Between the driven leg and the beam of our measuring machine goes a 12 mm spacer that also reaches back to carry the cross drive. Origin: midway between the two 5 mm dowels (0, ±40) that locate leg and beam; x right, y rearward.

M8 screws pass at x -23 and 22, y ±40. The leg's top covers x -57 to 81, y ±62; the beam starts at x -38 and covers y -60 to 100.

Carried on top:
- drive, M5: (-17.5, 196), (57.5, 196)
- cover posts, M6: (-28, 120), (74, 269), (106, 269)
- junction box, M4: (-13, 250), (57, 250)
- buffer stop, M4: (107, 146), (107, 174)

Hung below, M4:
- cable tray: (90, 142), (90, 271)
- guard: (-28, 80), (-28, 263)

The carriage's underside sweeps to x = 99 as far back as y = 130. Its ends, cut away below, reach on to x = 39 and pass 2 mm above the plate. The belt pulls up to 330 N along x at y = 155, 50 above the plate. 300 a year.

This plate sits in the path that sets the beam's height, so its two faces must be flat and parallel. I mill it from 6061-T6 plate in two set-ups. A folded bracket would save metal but give neither the flatness nor the depth for threads.

The outline follows the carriage. Beside its sweep the right edge stays at x = 82, 17 mm clear. Behind it, from y = 136, the plate steps out to x = 117 to reach the buffer stop, a cover post and the tray. It runs from y = -58 to 277, so the drive, box and cover posts share one base. The four M8 screws clamp beam, plate and leg together, so once they are out only the dowels locate the plate. Even bare it balances at y = 120, 58 mm behind the leg's edge, and the drive adds to that: prop its rear end before loosening them, or it tips off the leg.

All the carried pieces screw into threads through the full 12 mm, so no nuts are needed. The M8 holes are plain. Of the two dowels, one goes through a reamed hole and the other through a slot that points at it, which takes up any difference in pitch.

The part in FreeCAD (millimetres):

```python
"""Left outrigger. The brief's origin, midway between the dowels, lies at x = -322, y = 0 here; the plate's top is at z = 0."""

import math
import FreeCAD as App
import Part
from FreeCAD import Vector

BOTH = (-1, 1)
RAM_X = 110
X_MEASURES = (-265, 240)
OVERTRAVEL = 18
BEAM_X = (-360, 503)
OUTRIGGER_T, OUTRIGGER_Y, OUTRIGGER_STEP_Y = 12, (-58, 277), 136
LEFT_OUTRIGGER_X = (BEAM_X[0], -240, -205)
HOOD_POST_Y = (-44, 269)
TRAY_X = (-240, 430)
TRAY_Y = (OUTRIGGER_STEP_Y, OUTRIGGER_Y[1])
GUARD_Y = (66, OUTRIGGER_Y[1])
X_STOP_Y = 160
X_PULLEYS, X_BELT_Y = (-302, 460), 155
X_ARM_W = 28
STOP_T = 16
STOP_HOLES = 14
BUFFER = 20
DOWEL_D = 5
DOWEL_SLOT = (DOWEL_D + 0.02, 1)                      # width and stretch of the slot for a pair's second dowel
CLEARANCE = {3: 3.4, 4: 4.5, 5: 5.5, 6: 6.6, 8: 9}


def grown(span, by):
    return span[0] - by, span[1] + by


def bores(points, d):
    """Cutters that pass right through the plate."""
    return [Part.makeCylinder(d / 2, OUTRIGGER_T + 1, Vector(x, y, -OUTRIGGER_T - 0.5)) for x, y in points]


def outline(corners):
    """A polygon; the third number rounds each corner."""
    points = [Vector(x, y, 0) for x, y, _ in corners]
    arcs = []
    for i, (_, _, radius) in enumerate(corners):
        corner = points[i]
        back = (points[i - 1] - corner).normalize()
        ahead = (points[(i + 1) % len(points)] - corner).normalize()
        half = back.getAngle(ahead) / 2
        reach = radius / math.tan(half)
        inward = (back + ahead).normalize()
        middle = corner + inward * (radius / math.sin(half) - radius)
        arcs.append((corner + back * reach, middle, corner + ahead * reach))
    edges = []
    for i, arc in enumerate(arcs):
        edges.append(Part.Arc(*arc).toShape())
        edges.append(Part.LineSegment(arc[2], arcs[(i + 1) % len(arcs)][0]).toShape())
    return Part.Face(Part.Wire(edges))


def slot(at, d, stretch):
    """A cutter for a slot that lies along y."""
    x, y = at
    r, h, z = d / 2, stretch / 2, -OUTRIGGER_T - 0.5
    a, b = Vector(x + r, y - h, z), Vector(x + r, y + h, z)
    c, e = Vector(x - r, y + h, z), Vector(x - r, y - h, z)
    wire = Part.Wire([
        Part.LineSegment(a, b).toShape(),
        Part.Arc(b, Vector(x, y + h + r, z), c).toShape(),
        Part.LineSegment(c, e).toShape(),
        Part.Arc(e, Vector(x, y - h - r, z), a).toShape(),
    ])
    return Part.Face(wire).extrude(Vector(0, 0, OUTRIGGER_T + 1))


def hole_and_slot(dowels):
    """Takes a pair of dowels: the first in a reamed hole, the second in a slot that points at it."""
    first, second = dowels
    return bores([first], DOWEL_D) + [slot(second, *DOWEL_SLOT)]


DRIVE_SCREWS = [(X_PULLEYS[0] + s * 37.5, X_BELT_Y + 41) for s in BOTH]
X_STOP_X = RAM_X + X_MEASURES[0] - OVERTRAVEL - (X_ARM_W / 2 + BUFFER)
LOW_STOP_SCREWS = [(X_STOP_X - STOP_T / 2, X_STOP_Y + s * STOP_HOLES) for s in BOTH]
X_BOX = (-300, 250)
BOX_SCREWS = [(X_BOX[0] + s * 35, X_BOX[1]) for s in BOTH]
LEFT_BEAM_SCREWS = [(x, s * 40) for x in (-345, -300) for s in BOTH]
BEAM_DOWELS = [(-322, s * 40) for s in BOTH]
LEFT_HOOD_POSTS = [(-350, 120), (-248, HOOD_POST_Y[1])]
MAIN_HOOD_POSTS = [(-216, HOOD_POST_Y[1])]
TRAY_SCREWS = [(TRAY_X[0] + 8, y) for y in grown(TRAY_Y, -6)]
GUARD_SCREWS = [(BEAM_X[0] + 10, y) for y in grown(GUARD_Y, -14)]


def outrigger(outer, inner, step):
    """Lies between leg and beam, and reaches back to carry the X drive, a buffer, the tray and the hoods."""
    front, rear = OUTRIGGER_Y
    profile = outline([(outer, front, 3), (inner, front, 3), (inner, OUTRIGGER_STEP_Y, 7),
                       (step, OUTRIGGER_STEP_Y, 3), (step, rear, 3), (outer, rear, 3)])
    body = profile.extrude(Vector(0, 0, OUTRIGGER_T))
    body.translate(Vector(0, 0, -OUTRIGGER_T))
    return body.cut(bores(DRIVE_SCREWS, 5)
                    + bores(LEFT_HOOD_POSTS + MAIN_HOOD_POSTS, 6)
                    + bores(TRAY_SCREWS + GUARD_SCREWS + BOX_SCREWS + LOW_STOP_SCREWS, 4))


plate = outrigger(*LEFT_OUTRIGGER_X)
plate = plate.cut(bores(LEFT_BEAM_SCREWS, CLEARANCE[8]) + hole_and_slot(BEAM_DOWELS))

result = plate
Part.show(result)
```
